A sprung drive wheel of an indoor robot slides on upright 12 mm posts. Each post needs a piece that holds the upper end of its coil spring and backs the stop that ends the wheel's upward travel. Datum: the underside of a 12 × 1 circlip on the post; distances run downward.

- Spring: 28 mm outside, 23 mm inside, 98 mm free length, 2.7 N/mm. Its lower end sits 76.7 mm down with the robot at rest, and it must then push 60 to 70 N.
- The spring must not wander off at full extension.
- A rubber washer, 20.5 mm across, needs backing at 40.7 mm.
- The loaded robot can put 175 N up the post, 98 N of it through the spring.
- The piece slides over the post by hand.
- 8,000 a year.

The two jobs lie 38 mm apart on one axis, so a flanged tube does both. I mould it in acetal, which slides over the post without grease and suits 8,000 a year.

The flange is 3 mm thick. That leaves the spring 73.7 mm long, so it pushes 24.3 × 2.7 = 66 N. A rim reaches 3 mm further down round the spring with 0.3 mm of play at its root, and keeps it captive when the wheel hangs.

The stem runs inside the spring to 40.7 mm and backs the washer there. It is 18.3 mm across at the top and 17.5 at its end, well clear of the 23 mm coil. The stop's share, 175 − 98 = 77 N, on about 107 mm² at the tip is 0.7 MPa. The bore starts at 12.3 mm and widens by 0.55° a side, so the core pulls out from the stem's end.

CAD program (build123d, mm):

```python
"""Spring cap. Hangs under the post's circlip: its cup keeps the spring captive, and its stem carries the bump stop.

Drawn upside down: z = 0 is the circlip's underside, and z runs down the post."""

import math
from build123d import *

WALL = 3
WHEEL_D = 165
AXLE_FLATS = 14
AXLE_Z = WHEEL_D / 2
CARRIER = (40, 120, 32)
CLAMP_NIP = 0.2
CARRIER_TOP = AXLE_Z + AXLE_FLATS / 2 - CLAMP_NIP
POST_D = 12
BUMP = 12
BALL_BUSH = (21, 57)
BALL_FLANGE = (42, 28, 6)
BALL_BUSH_Z = CARRIER_TOP - CARRIER[2] - BALL_FLANGE[2]
STOP_WASHER = (20.5, 11.6, 5)
BUMP_STOP_Z = BALL_BUSH_Z + BALL_BUSH[1] + BUMP + STOP_WASHER[2]
CIRCLIP_Z = 166
WHEEL_SPRING = dict(wire=2.5, outer=28, active_coils=9, free_length=98)  # 2.7 N/mm, 65 N as it stands, 30 N at full droop


def tan(degrees):
    return math.tan(math.radians(degrees))


def revolved(*profile):
    with BuildPart() as piece:
        with BuildSketch(Plane.XZ):
            Polygon(*profile, align=None)
        revolve(axis=Axis.Z)
    return piece.part


bore, cup, length = POST_D / 2 + 0.15, WHEEL_SPRING["outer"] / 2 + 0.3, CIRCLIP_Z - BUMP_STOP_Z
less = length * tan(0.55)

result = revolved((bore, 0), (cup + 2, 0), (cup + 1.8, 2 * WALL), (cup + 0.2, 2 * WALL), (cup, WALL), (bore + WALL, WALL),
                (bore + WALL - less, length), (bore + less, length))
```
